Behind the push button on a prosthetic hand's back lies a circuit board that must not take a visitor's push. Design the piece between them that stops the button and seats its return spring.

Datum: the board's inner face, at the button's axis; heights run outward.

- Key switch on the board: body 6 mm square, top at 4.5 mm; its 3.5 mm round key rises to 5.3 mm.
- Board: outer face at 1 mm. Between the switch and one of the cover's bosses, 5.4 to 10.6 mm from the axis, two connectors with their plugs rise to 3.9 mm.
- Button: its flange, 19.6 to 24.8 mm across, rests at 6.5 mm and must stop after 0.75 mm. Its 3.2 mm stem, which presses the key, rests at 5.55 mm.
- Spring: 6.5 mm outside, 3.4 N, standing at 5.75 mm.
- Back cover: two bosses, 5 mm across, 15.5 mm either side of the axis, ending at 4.25 mm, each with a 1.7 mm core hole.

Firmest press: 10 N. Dry, indoors; 150 a year.

The button must stop at 5.75 mm and the bosses end at 4.25 mm, so a flat strip 1.5 mm thick fills exactly that height. It is 9 mm wide and 38.4 mm long, powder printed in PA12 and built flat, so that bending runs along the layers.

A 4.2 mm hole takes the key and the button's stem, which meet inside it. The switch body reaches 0.25 mm above the strip's underside, so a recess 6.8 mm square and 0.5 mm deep clears it. The strip passes 0.35 mm over the connectors.

At each end a 7.2 mm cup takes the boss in a 5.3 mm bore. That locates the strip, and a countersunk 2.2 mm screw comes up through the cup's floor. The cups reach down to 2.75 mm, beyond the connectors and 1.75 mm off the board.

The section at the middle hole is the weakest. With the ends taken as free to tilt, spring and flange together give about 37 N·mm there, or 35 MPa. That is below the nylon's 45 or so, and the screwed ends lower it further.

The sag depends on those screws. At 10 N and a modulus of 1.7 GPa, ends free to tilt would let the middle down by over 1 mm, onto the switch and the connectors. Held flat by tight screws, they keep it to about 0.2 mm, and the recess leaves 0.25 mm over the switch. That is close, so press a first piece with 10 N, with ink on the switch body, and see that the strip stays clean.

CAD program (CadQuery, mm):

```python
"""Button bridge. z = 0 is the strip's underside, 4.25 mm above the brief's datum; z runs outward, y along the strip."""

import cadquery as cq

GAP = 0.3  # between printed pieces that slide or nest
CLEAR = 2.4
BRIDGE_T, BRIDGE_W, BRIDGE_SCREW_Y, BRIDGE_BOSS = 1.5, 9, 15.5, 5

BRIDGE_SCREWS = [(0, s * BRIDGE_SCREW_Y) for s in (-1, 1)]


def countersink():
    return (
        cq.Workplane("XZ")
        .polyline([(0, 1), (2.3, 1), (2.3, -0.3), (CLEAR / 2, -1.4), (CLEAR / 2, -2.5), (0, -2.5)])
        .close()
        .revolve(360, (0, 0), (0, 1))
    )


bridge = (
    cq.Workplane("XY")
    .box(BRIDGE_W, 2 * BRIDGE_SCREW_Y + BRIDGE_BOSS + 2.4, BRIDGE_T, centered=(True, True, False))
    .edges("|Z")
    .fillet(3)
    .cut(cq.Workplane("XY").circle(4.2 / 2).extrude(BRIDGE_T))
    .cut(cq.Workplane("XY").box(6.8, 6.8, 0.5, centered=(True, True, False)))
)

# cups that pilot it on the cover's bosses
bridge = bridge.union(
    cq.Workplane("XY").pushPoints(BRIDGE_SCREWS).circle((BRIDGE_BOSS + 2.2) / 2).extrude(-BRIDGE_T)
).cut(
    cq.Workplane("XY").pushPoints(BRIDGE_SCREWS).circle((BRIDGE_BOSS + GAP) / 2).extrude(BRIDGE_T)
)
for x, y in BRIDGE_SCREWS:
    bridge = bridge.cut(countersink().rotate((0, 0, 0), (1, 0, 0), 180).translate((x, y, -BRIDGE_T)))

result = bridge
```
